Stiffen a 2 mm steel load deck from below. Two of these lie lengthwise under it, 70 mm either side of the centre line; 400 a year.

The deck's supports begin 198 mm either side of its middle, and it is screwed down at points 420 mm apart. Under the deck, two bulkheads stand with their inner faces 376 mm apart. A 100 kg box, at least 300 mm long and up to 50 mm off centre, puts 860 N on one of them, spread over its middle 300 mm.

Below, a battery's top lies 31 mm under the deck's underside. To the inside a relay stands up to 48 mm from the centre line, and to the outside a strap begins at 88 mm. The deck is painted after assembly with this part.

There are 31 mm of height and 40 of width to use. A channel folded from 1.5 mm DC01, 32 wide and 27 deep, keeps 4 mm above the battery and clears relay and strap. Its flat back lies against the deck for spot welds, and its open side faces down, so it holds no coating liquid.

Taken over the full 420 mm, the moment is 430 x (210 - 75) = 58 N m. The channel alone has a modulus of 531 mm³, which makes 109 MPa; this steel yields at 140 or more, and the deck welded on top helps further.

At 368 mm long it stops 4 mm short of each bulkhead, so the deck can be lowered in without catching. The deck sheet alone bridges the last 14 mm to its supports, which a load test must confirm.

CAD program (OpenSCAD, mm):

```openscad
// Deck rib. A channel, spot welded under the deck

$fn = 96;

SKIN = 1.5;
RIB_L = 368;
RIB_W = 32;
RIB_H = 27;

eps = 0.01;

// A w wide and h deep section under y = 0, its two top corners rounded
module round_top(w, h, r) {
    hull() {
        for (side = [-1, 1])
            translate([side * (w / 2 - r), -r])
                circle(r);
        translate([-w / 2, -h])
            square([w, h - r]);
    }
}

// The section of sheet t thick, open at the bottom. Its bends have the inside radius t
module folded(w, h, t) {
    difference() {
        round_top(w, h, 2 * t);
        translate([0, -t])
            round_top(w - 2 * t, h - t + eps, t);
    }
}

rotate([90, 0, 90])
    linear_extrude(RIB_L, center = true)
        folded(RIB_W, RIB_H, SKIN);
```
